Stopping a moving blind is the most urgent thing its remote does, so that key is the large one, found by thumb without looking.

Datum: the switch's axis, with heights from the circuit board's front face.

- Switch: dome type, 5.2 mm square and 1.25 mm high; its 1.4 mm button stands at 1.5 mm and travels 0.25 mm.
- Remote's front: from 2.9 to 4.4 mm, with a 27.8 mm round hole on the axis. The key goes in from behind, and the front must keep it in.
- Under the front there is free room to 15.2 mm radius. A gap 2.8 mm wide runs on to 16.5 mm on one side and may be used to stop the key turning.
- The key must not hold the switch down at rest.
- It should stand slightly above the front, 5.5 mm at most.
- Yearly need: 60,000.

The key fills its hole but for 0.3 mm all round, at 27.2 mm diameter, and stands at 4.7 mm, which is 0.3 mm above the front. ABS moulds cleanly at this size and takes the thumb's wear.

A flange 1 mm thick and 29 mm across lies under the front and keeps the key in. On one side a 2.4 mm wide lug runs into the gap, so the key can't turn.

Behind its 1.4 mm top the key is hollow. A central stem reaches down to the switch and narrows to a 0.9 mm tip, smaller than the switch's button, so it presses the middle of the dome. At rest the tip hangs 0.05 mm clear, so the full stroke is 0.3 mm.

To guide the thumb, a shallow ring round a 13 mm centre drops 0.4 mm and rises again toward the edge. The sides have 1 degree of draft and the top edge is rounded 0.3 mm.

The model, in FreeCAD:

```python
"""Stop key, drawn about the switch's axis. Here z starts at the remote's back, so the circuit board's front face lies at z = 7.1."""

from math import radians, tan
import FreeCAD as App
import Part
from FreeCAD import Vector

REMOTE_T, REMOTE_WALL = 11.5, 1.5
REMOTE_RIM = REMOTE_T - REMOTE_WALL
STOP_D = 27.2
STOP_CENTRE_D = 13.2
KEY_ZS = (9, REMOTE_RIM, 11.8)
KEY_PLAY = 0.05
KEY_FLANGE, KEY_LUG_W, KEY_LUG_L, KEY_TIP_D = 0.9, 2.4, 1.7, 0.9
REMOTE_BOARD_Z = 6.1
REMOTE_BOARD_T = 1
REMOTE_BOARD_TOP = REMOTE_BOARD_Z + REMOTE_BOARD_T
DOME_H = 1.5


def peg(d, z0, z1, draft=0):
    """A round boss or hole, d across at z0."""
    end = d / 2 - abs(z1 - z0) * tan(radians(draft))
    return turned([(0, z0), (d / 2, z0), (end, z1), (0, z1)])


def turned(profile):
    """Revolves a profile of (r, z) about the z axis."""
    points = [Vector(r, 0, z) for r, z in profile]
    section = Part.Face(Part.makePolygon(points + points[:1]))
    return section.revolve(Vector(0, 0, 0), Vector(0, 0, 1), 360)


def key(d):
    """A hollow key. Its flange, the lug that keeps it upright and the stem, which is pointed to suit the dome."""
    (z0, z1, top), tip = KEY_ZS, REMOTE_BOARD_TOP + DOME_H + KEY_PLAY
    cap = peg(d, z1, top, 1)
    cap = cap.makeFillet(0.3, [e for e in cap.Edges if e.CenterOfMass.z > top - 0.001])
    flange = peg(d + 2 * KEY_FLANGE, z0, z1)
    lug = Part.makeBox(KEY_FLANGE + KEY_LUG_L, KEY_LUG_W, z1 - z0, Vector(d / 2, -KEY_LUG_W / 2, z0))
    cap = cap.fuse(flange).fuse(lug).removeSplitter()
    cap = cap.cut(peg(d - 2.2, z0, top - 1.4, 2))
    stem = turned([(0, tip), (KEY_TIP_D / 2, tip), (1.15, tip + 1), (1.2, top - 1.4), (0, top - 1.4)])
    return cap.fuse(stem).removeSplitter()


top, centre = KEY_ZS[2], STOP_CENTRE_D / 2
cap = key(STOP_D)
cap = cap.cut(turned([(centre - 0.2, top), (centre, top - 0.4), (STOP_D / 2 - 1, top)]))

result = cap
Part.show(result)
```
